The rear of a stage robot's pelvis, with a circuit board and its plugs, is to be covered for looks and against knocks, while the legs and trunk stay free to move. From the midpoint between the hip pitch axes (x forward, z up), the cover can be fixed to M3 threads that face rearward at x = −63, y = ±25, z = 41 mm; the board's rear face is at x = −69, from z = 48 to 106, the hip barrels are 93 mm across about the hip axis, and a front cover's edge stands at x = 8. The trunk's hem comes down to z = 126 behind when it leans back, and to about z = 111 over the cover's rear corners when it leans 30° back and 30° sideways at once, the thighs can tilt inward by 25° on both sides, and 50 covers are needed a year.

Fifty a year won't pay for a mould, so this curved, faceted shell is printed in resin and painted. The wall is 2.4 mm.

At belt height it is 126 mm wide and stands back to x = −90, which leaves 11 mm or more behind the board for plugs and leads. The top edge is at z = 109 behind, some 17 mm under the trunk's hem when that leans straight back, and rises to about z = 112 at the front seam. It is the trunk's lean fully back and sideways at once that sets this height: an edge at z = 117 would clear the straight lean by 9 mm, but here the trunk would come about 5 mm below it and strike the rear corners. The lower edge stays about 1.5 mm clear of the trunk there, and still hides the board, which ends at z = 106. Below the belt the sides draw in to 22 mm each side of the middle, to give the thighs room as they tilt inward.

The shell then curves under the hip barrels, about 1 mm clear of them, and meets the front cover with a 0.6 mm seam.

Two 10 mm bosses reach forward to the threads. Each has a 3 mm floor under the screw's head and a 6.4 mm well, so the screws go in from behind and sit out of sight.

CAD program (FreeCAD, mm):

```python
"""Pelvis back."""

import math

import FreeCAD as App
import Part
from FreeCAD import Vector

WAIST_X = -8
CLEAR = {2: 2.4, 2.5: 2.9, 3: 3.4, 4: 4.5, 5: 5.5}  # ISO 273, medium
PELVIS_REAR = -63
WALL = 2.4
SEAM = 0.6
BOSS_D, BOSS_FLOOR = 10, 3
PELVIS_RINGS = [(126, -79, 45, 58, 30), (70, -90, 51, 63, 31), (-56, -76, 52, 63, 31)]  # z, back, front, half width, half width of the front face
PELVIS_SCREWS = [(-25, 41), (25, 41)]
WAY = {"x": Vector(1, 0, 0), "y": Vector(0, 1, 0), "z": Vector(0, 0, 1)}
FAR = 400


def across(axis, at, u, v):
    return {"x": Vector(at, u, v), "y": Vector(u, at, v), "z": Vector(u, v, at)}[axis]


def outline(axis, at, corners):
    """A polygon; a third number rounds its corner."""
    points = [across(axis, at, c[0], c[1]) for c in corners]
    count = len(points)
    bends = []
    for i, corner in enumerate(corners):
        p = points[i]
        if len(corner) < 3:
            bends.append((p, None, p))
            continue
        r = corner[2]
        a = (points[i - 1] - p).normalize()
        b = (points[(i + 1) % count] - p).normalize()
        half = a.getAngle(b) / 2
        reach = r / math.tan(half)
        middle = p + (a + b).normalize() * (r / math.sin(half) - r)
        bends.append((p + a * reach, middle, p + b * reach))
    edges = []
    for i, (start, middle, end) in enumerate(bends):
        if middle is not None:
            edges.append(Part.Arc(start, middle, end).toShape())
        edges.append(Part.LineSegment(end, bends[(i + 1) % count][0]).toShape())
    return Part.Wire(edges)


def prism(axis, a, b, corners):
    return Part.Face(outline(axis, a, corners)).extrude(WAY[axis] * (b - a))


def screw_wells(shape, seat, spots, within):
    """Bosses through which M3 button screws hold a shell on the frame."""
    back = Vector(-1, 0, 0)
    for y, z in spots:
        post = Part.makeCylinder(BOSS_D / 2, FAR / 4, Vector(seat, y, z), back)
        shape = shape.fuse(post.common(within))
    for y, z in spots:
        shape = shape.cut(Part.makeCylinder(6.4 / 2, FAR / 4 - BOSS_FLOOR, Vector(seat - BOSS_FLOOR, y, z), back))
        shape = shape.cut(Part.makeCylinder(CLEAR[3] / 2, BOSS_FLOOR, Vector(seat, y, z), back))
    return shape


def pelvis_body(wall=0.0):
    """A faceted belt whose front and back run on down and round the hip drives."""
    rings = []
    for z, back, front, y, face in PELVIS_RINGS:
        half = [(front - wall, face - wall / 2, 12 - wall), (front - 30 - wall / 2, y - wall, 14 - wall), (back + 12 + wall / 2, y - wall, 10 - wall), (back + wall, y - 18 - wall / 2, 10 - wall)]
        rings.append(outline("z", z, half + [(x, -v, r) for x, v, r in half[::-1]]))
    belt = Part.makeLoft(rings, True, True)
    return belt.common(prism("y", -FAR, FAR, [(-102, 140), (-102 + wall, 90), (-58 + wall, -50 + wall, 50 - wall), (50 - wall, -50 + wall, 49 - wall), (54 - wall, 140)]))


def pelvis_shell(x0, x1):
    shape = pelvis_body().cut(pelvis_body(WALL))
    shape = shape.cut(prism("y", -FAR, FAR, [(-100, 108.5), (8, 111.65), (70, 108), (70, 150), (-100, 150)]))  # lower behind, where the trunk leans back and sideways at once
    for side in (1, -1):
        shape = shape.cut(prism("x", -FAR, FAR, [(side * y, *rest) for y, *rest in ((22, -70), (24, 14, 80), (44, 60, 20), (90, 88), (90, -70))]))
    return shape.common(Part.makeBox(x1 - x0, 2 * FAR, 2 * FAR, Vector(x0, -FAR, -FAR)))


shell = pelvis_shell(-FAR, WAIST_X + 16 - SEAM)
shell = screw_wells(shell, PELVIS_REAR, PELVIS_SCREWS, pelvis_body(WALL / 2))

result = shell.removeSplitter()
Part.show(result)
```
